The base is the fixed foot of a small SCARA robot and holds its shoulder drive. Measured from the shoulder axis and the mounting face, x to the rear, a 70 mm reducer stands on a face at height 101 with 12 M3 screws on 64 mm; a 69 mm square motor adapter bears 8 mm below that face, and the motor under it ends at height 9. Two M12 stop posts stand at (44, ±27), a spare post hole is needed at (60, 0), and an M25 x 1.5 hose fitting at (126, 0); the arm sweeps over at height 129. A 55 x 98 mm connector plate closes the rear and an 86 x 90 mm battery cover one side, and an earth bar and a socket bracket inside must stay within reach. It bolts with four M8 to a 220 x 125 mm pedestal top, where two 6 mm dowels locate it, and takes 40 N m of tilt, 38 N m of torque and stop blows of about 11 kN. Indoor use, 200 a year.

The tilt has to go through a narrow foot, so stiffness matters more than weight. Grey iron is stiff, cheap to cast and takes threads well. It is sand cast with 1.1° of draft, side walls of about 7 mm and 2 mm of stock where the main seats are milled.

The foot is 199 x 110 x 8 mm. Bolts on 182 x 94 see 40 N m / 0.094 m / 2 = 213 N each. The body is 120 mm high, which buries the reducer 19 mm deep in a bored seat. An 8 mm ledge under it is clamped between reducer and adapter.

The iron is solid round the posts, with more than 10 mm left between their threads and the reducer's seat. A lump under the roof gives the hose fitting 9.5 mm of thread.

A 70 x 74 mm window in one side wall faces two milled pads on the other, so the earth bar and the bracket are screwed on straight through it. The open underside lets the motor in and is closed by a recessed plate.

The part in CadQuery (millimetres):

```python
"""Base."""

import math
import cadquery as cq

REACH = 400
STOCK = 2  # machining stock on castings
LEAD_IN, EDGE_BREAK, CAST_BREAK = 0.5, 0.3, 0.5  # chamfers at the mouth of a seat, on an edge, and where a milled face meets a cast one
THREADS = {3: (0.5, 3.4), 4: (0.7, 4.5), 12: (1.75, 13.5)}
PIN_D = 3
RING_SCREWS = 12
SHOULDER = dict(d=70, pcd=64, ledge=8, bore=54)
SHOULDER_Z = 101
ADAPTER_HALF, ADAPTER_R = 34.5, 24  # the shoulder adapter is squared off to enter the base
RING_PIN_ANGLE = 180 / RING_SCREWS
BASE_H, BASE_DRAFT = 120, 1.1
BASE_PLAN = (-42, 149, 45, 36, 25)  # front, rear, half width, front and rear radius, at the foot
FOOT_PLAN, FOOT_T = (-44.5, 154.5, 55, 8, 8), 8
FOOT_HOLES = [(x, y) for x in (-36, 146) for y in (-47, 47)]  # for M8 table bolts with ISO 7089 washers
FOOT_BOLT, FOOT_SPOT, DOWEL_D, DOWEL_DEPTH = 9, 17, 6, 6.5
FOOT_DOWELS = [(-38.5, 36), (149, 33)]  # 6 H7 table dowels
BASE_ROOM, BASE_ROOF = (-37.5, 140, 38, 28, 16), 6
BLOCK_REAR = 55  # the solid block that holds the reducer and the stop posts
ADAPTER_GAP = 0.8
GLAND_X, GLAND_BOSS, GLAND_Z, GLAND_UNDER_Z = 126, 31.5, 121.5, 112
POST_HOLES = [(44, -27), (44, 27)]  # posts set here meet the arm's flanks at 92 degrees
FULL_SWING_HOLE = (60, 0)  # one post set here instead meets them at 134 degrees, for a user who opens the controller's limit to 132
EARTH_AT = (58, 13)  # x, z of the installer's earth screw on the near wall
EARTH_FACE, EARTH_SPOT = 43.2, 9.5
PAD_Y, PAD_W = -32, 14  # two milled pads inside the near wall
EARTH_BAR = dict(x=85, z=40, screws=48, thread=8.5)
SOCKET_BRACKET = dict(x=93, z=78, screws=16, thread=7)  # holds the harness's socket in the base
BOTTOM_PLAN = (-40, 144, 47, 38, 22)
BOTTOM_RECESS = 3.2
BOTTOM_SCREWS = [(x, y) for x in (5, 75, 115) for y in (-42, 42)]
REAR_X, REAR_Z = 144.5, 60  # the rear plate's seat and middle
REAR_PLATE, REAR_WINDOW = (55, 98, 7.5), (36, 86, 7)  # width, height, corner
REAR_SCREWS = [(y, z) for y in (-22.5, 22.5) for z in (-41, 41)]
HATCH_Y, HATCH_X, HATCH_Z = 41.5, 85, 60  # battery cover on the far wall
HATCH, HATCH_WINDOW = (86, 90, 7), (70, 74, 7)
HATCH_SCREWS = [(x, z) for x in (-38, 38) for z in (-39, 39)]
PLATE_GAP, WINDOW_DEPTH, WALL_THREADS = 0.5, 9, {3: 6, 4: 9}
STOP_SLEEVE = 18
POST_M = 12
POST_STUD = 18
POST_THREAD = POST_STUD + 3
FITTING_M = 25


def polar(r, degrees):
    return r * math.cos(math.radians(degrees)), r * math.sin(math.radians(degrees))


def hull(circles, z=0, inset=0):
    """The wire that wraps the circles (x, y, r), given anticlockwise."""
    normals = [math.degrees(math.atan2(b[1] - a[1], b[0] - a[0]) - math.acos((a[2] - b[2]) / math.dist(a[:2], b[:2])))
               for a, b in zip(circles, circles[1:] + circles[:1])]

    def rim(c, angle):
        dx, dy = polar(c[2] - inset, angle)
        return cq.Vector(c[0] + dx, c[1] + dy, z)

    edges = []
    for k, circle in enumerate(circles):
        start, end = normals[k - 1], normals[k]
        edges.append(cq.Edge.makeThreePointArc(rim(circle, start), rim(circle, start + (end - start) % 360 / 2), rim(circle, end)))
        edges.append(cq.Edge.makeLine(rim(circle, end), rim(circles[(k + 1) % len(circles)], end)))
    return cq.Wire.assembleEdges(edges)


def corners(front, rear, half, front_r, rear_r):
    """Corner circles of a plan that is symmetric about x."""
    return [(front + front_r, half - front_r, front_r), (front + front_r, front_r - half, front_r),
            (rear - rear_r, rear_r - half, rear_r), (rear - rear_r, half - rear_r, rear_r)]


def panel(width, height, r):
    return corners(-width / 2, width / 2, height / 2, r, r)


def drafted(circles, z0, z1, draft):
    """A prism of that outline at z0, which narrows toward z1."""
    inset = abs(z1 - z0) * math.tan(math.radians(draft))
    return cq.Solid.makeLoft([hull(circles, z0), hull(circles, z1, inset)], True)


def prism(plane, circles, height, gap=0):
    """A straight prism on that plane, larger than the outline by the gap."""
    outline = hull(circles, 0, -gap).moved(plane.location)
    return cq.Workplane(plane).add(outline).toPending().extrude(height)


def turned(points):
    """A half section (r, z), revolved about z."""
    return cq.Workplane("XZ").polyline(points).close().revolve(360, (0, 0, 0), (0, 1, 0))


def seat(d, depth, lead=LEAD_IN):
    """A flat-bottomed bore from z = 0 down, with its lead-in."""
    return turned([(0, 0), (d / 2 + lead, 0), (d / 2, -lead), (d / 2, -depth), (0, -depth)])


def drill_depth(m, thread):
    return thread + 1.5 * THREADS[m][0] + 0.1


def core_d(m):
    return round(m - THREADS[m][0] - 0.01, 1)


def tapped(plane, points, m, thread):
    """Blind tapped holes from the plane down, with the tap drill's run-on and point."""
    core, deep = core_d(m) / 2, drill_depth(m, thread)
    hole = turned([(0, 0), (m / 2, 0), (m / 2, -thread), (core, -thread), (core, -deep), (0, -deep - 0.6 * core)]).val()
    return cq.Workplane(plane).pushPoints(points).eachpoint(lambda loc: hole.moved(loc), True)


def bores(plane, points, d, height):
    return cq.Workplane(plane).pushPoints(points).circle(d / 2).extrude(height)


def clear(m):
    return THREADS[m][1]


def floor(z):
    return cq.Plane((0, 0, z), (1, 0, 0), (0, 0, 1))


def level(*heights):
    """Picks the edges that lie flat at one of those heights."""
    def flat(edge):
        box = edge.BoundingBox()
        return any(abs(box.zmin - z) < 0.01 and abs(box.zmax - z) < 0.01 for z in heights)
    return flat


def inner_edges(face):
    return [edge for wire in face.innerWires() for edge in wire.Edges()]


def blended(boss, z, r, up=False):
    """What hangs below z, or stands above it, with a fillet at its root."""
    slab = cq.Workplane("XY").box(2 * REACH, REACH, 10, centered=(True, True, False)).translate((0, 0, z - 10 if up else z))
    root = slab.union(boss).edges().filter(level(z)).filter(lambda e: e.Length() < REACH / 2).fillet(r)
    return root.cut(slab)


REAR_FACE = cq.Plane((REAR_X, 0, REAR_Z), (0, 1, 0), (1, 0, 0))
HATCH_FACE = cq.Plane((HATCH_X, HATCH_Y, HATCH_Z), (-1, 0, 0), (0, 1, 0))
EARTH_SEAT = cq.Plane((EARTH_AT[0], -EARTH_FACE, EARTH_AT[1]), (1, 0, 0), (0, -1, 0))
EARTH_PAD, SOCKET_PAD = [cq.Plane((piece["x"], PAD_Y, piece["z"]), (-1, 0, 0), (0, 1, 0)) for piece in (EARTH_BAR, SOCKET_BRACKET)]
EARTH_BAR_SCREWS = [(side * EARTH_BAR["screws"] / 2, 0) for side in (-1, 1)]
SOCKET_SCREWS = [(0, side * SOCKET_BRACKET["screws"] / 2) for side in (-1, 1)]
PADS = [(EARTH_PAD, EARTH_BAR_SCREWS, EARTH_BAR["thread"]), (SOCKET_PAD, SOCKET_SCREWS, SOCKET_BRACKET["thread"])]
ADAPTER_PLAN = panel(2 * ADAPTER_HALF, 2 * ADAPTER_HALF, ADAPTER_R)
LEDGE_Z = SHOULDER_Z - SHOULDER["ledge"]
STOP_HOLES, STOP_PAD, STOP_PAD_Z = [*POST_HOLES, FULL_SWING_HOLE], STOP_SLEEVE + 1, BASE_H - 0.5


def base_room():
    """The hollow, less the reducer's block, the lumps under the middle stop hole and the conduit, and the two pads."""
    roof_z, block_z = BASE_H - BASE_ROOF, LEDGE_Z - STOCK
    room = (
        cq.Workplane(obj=drafted(corners(*BASE_ROOM), 0, roof_z, BASE_DRAFT))
        .cut(drafted(corners(-60, BLOCK_REAR, 60, 5, 5), roof_z + 1, block_z, 3))
    )
    room = room.edges().filter(level(roof_z, block_z)).fillet(3)
    for lump, under in (([(BLOCK_REAR - 12, 0, 12), (*FULL_SWING_HOLE, 12)], block_z + 1),
                        ([(GLAND_X, 0, 18), (GLAND_X + 15, 0, 18)], GLAND_UNDER_Z)):
        room = room.cut(blended(drafted(lump, roof_z + 1, under, 3), roof_z, 2))
    for pad, screws, _ in PADS:
        room = room.cut(drafted([(*p, PAD_W / 2) for p in screws], STOCK, -8, -10).moved(pad.location))
    near_wall = min((f for f in room.faces().vals() if f.innerWires()), key=lambda f: f.Center().y)
    return room.newObject(inner_edges(near_wall)).fillet(2.5)


def base_block():
    """The casting's outside, with stock under the foot and on the conduit's boss."""
    casting = (
        cq.Workplane(obj=drafted(corners(*FOOT_PLAN), -STOCK, FOOT_T, BASE_DRAFT))
        .union(drafted(corners(*BASE_PLAN), FOOT_T, BASE_H, BASE_DRAFT))
    )
    casting = casting.edges().filter(level(BASE_H)).fillet(3)
    foot_top = casting.faces("|Z").faces("<Z[1]").val()
    casting = casting.newObject(inner_edges(foot_top)).fillet(2)
    boss = cq.Solid.makeCone(GLAND_BOSS / 2, GLAND_BOSS / 2 - 0.5, GLAND_Z - BASE_H + STOCK, cq.Vector(GLAND_X, 0, BASE_H))
    return casting.union(blended(boss, BASE_H, 2, up=True))


base = base_block().intersect(cq.Workplane("XY").box(REACH, REACH, GLAND_Z, centered=(True, True, False)))
base = base.faces("<Z").edges().chamfer(CAST_BREAK)
base = base.faces(">Z").edges().chamfer(EDGE_BREAK)
base = base.cut(base_room())

# reducer seat, ledge and the adapter's face
base = base.cut(seat(SHOULDER["d"], BASE_H - SHOULDER_Z).translate((0, 0, BASE_H)))
base = base.cut(prism(floor(0), ADAPTER_PLAN, LEDGE_Z, ADAPTER_GAP))
base = base.cut(seat(SHOULDER["bore"], 2 * SHOULDER["ledge"]).rotate((0, 0, 0), (1, 0, 0), 180).translate((0, 0, LEDGE_Z)))
base = base.cut(
    cq.Workplane(floor(SHOULDER_Z))
    .polarArray(SHOULDER["pcd"] / 2, 0, 360, RING_SCREWS)
    .circle(clear(3) / 2)
    .extrude(-SHOULDER["ledge"])
)
# H7: iron bears no more than the m6 dowel's own oversize
base = base.cut(bores(floor(SHOULDER_Z), [polar(SHOULDER["pcd"] / 2, RING_PIN_ANGLE)], PIN_D, -SHOULDER["ledge"]))

# stop posts, and the conduit fitting's M25 x 1.5
base = base.cut(bores(floor(STOP_PAD_Z), STOP_HOLES, STOP_PAD, STOCK))
base = base.cut(tapped(floor(STOP_PAD_Z), STOP_HOLES, POST_M, POST_THREAD))
base = base.cut(bores(floor(GLAND_Z), [(GLAND_X, 0)], FITTING_M, GLAND_UNDER_Z - GLAND_Z))

# table face
base = base.cut(bores(floor(FOOT_T), FOOT_HOLES, FOOT_SPOT, FOOT_T))
base = (
    base.copyWorkplane(cq.Workplane(floor(FOOT_T)))
    .pushPoints(FOOT_HOLES)
    .cskHole(FOOT_BOLT, FOOT_BOLT + 2 * CAST_BREAK, 118, FOOT_T)
)
base = base.cut(bores(floor(0), FOOT_DOWELS, DOWEL_D, DOWEL_DEPTH))
base = base.cut(prism(floor(0), corners(*BOTTOM_PLAN), BOTTOM_RECESS, PLATE_GAP))
base = base.cut(tapped(cq.Plane((0, 0, BOTTOM_RECESS), (1, 0, 0), (0, 0, -1)), BOTTOM_SCREWS, 3, WALL_THREADS[3]))

# seats and windows of the rear plate and the battery cover
for face, plate, window, screws, m in ((REAR_FACE, REAR_PLATE, REAR_WINDOW, REAR_SCREWS, 4), (HATCH_FACE, HATCH, HATCH_WINDOW, HATCH_SCREWS, 3)):
    half_w, half_h = plate[0] / 2 + PLATE_GAP + 0.01, plate[1] / 2 + PLATE_GAP + 0.01

    def on_rim(edge):
        ends = [face.toLocalCoords(p) for p in (edge.startPoint(), edge.endPoint())]
        return all(p.z > EDGE_BREAK and abs(p.x) < half_w and abs(p.y) < half_h for p in ends)

    base = base.cut(prism(face, panel(*plate), 5, PLATE_GAP))
    base = base.edges().filter(on_rim).chamfer(EDGE_BREAK)
    base = base.cut(prism(face, panel(*window), -WINDOW_DEPTH))
    base = base.cut(tapped(face, screws, m, WALL_THREADS[m]))
base = base.cut(bores(EARTH_SEAT, [(0, 0)], EARTH_SPOT, 5))
base = base.cut(bores(EARTH_SEAT, [(0, 0)], 4, -WALL_THREADS[4]))

# seats of the earth bar and the socket bracket, reached through the battery cover's window
for pad, screws, depth in PADS:
    base = base.cut(prism(pad, [(*p, PAD_W / 2 + 2) for p in screws], 2 * STOCK))
    base = base.cut(tapped(pad, screws, 4, depth))

result = base
```
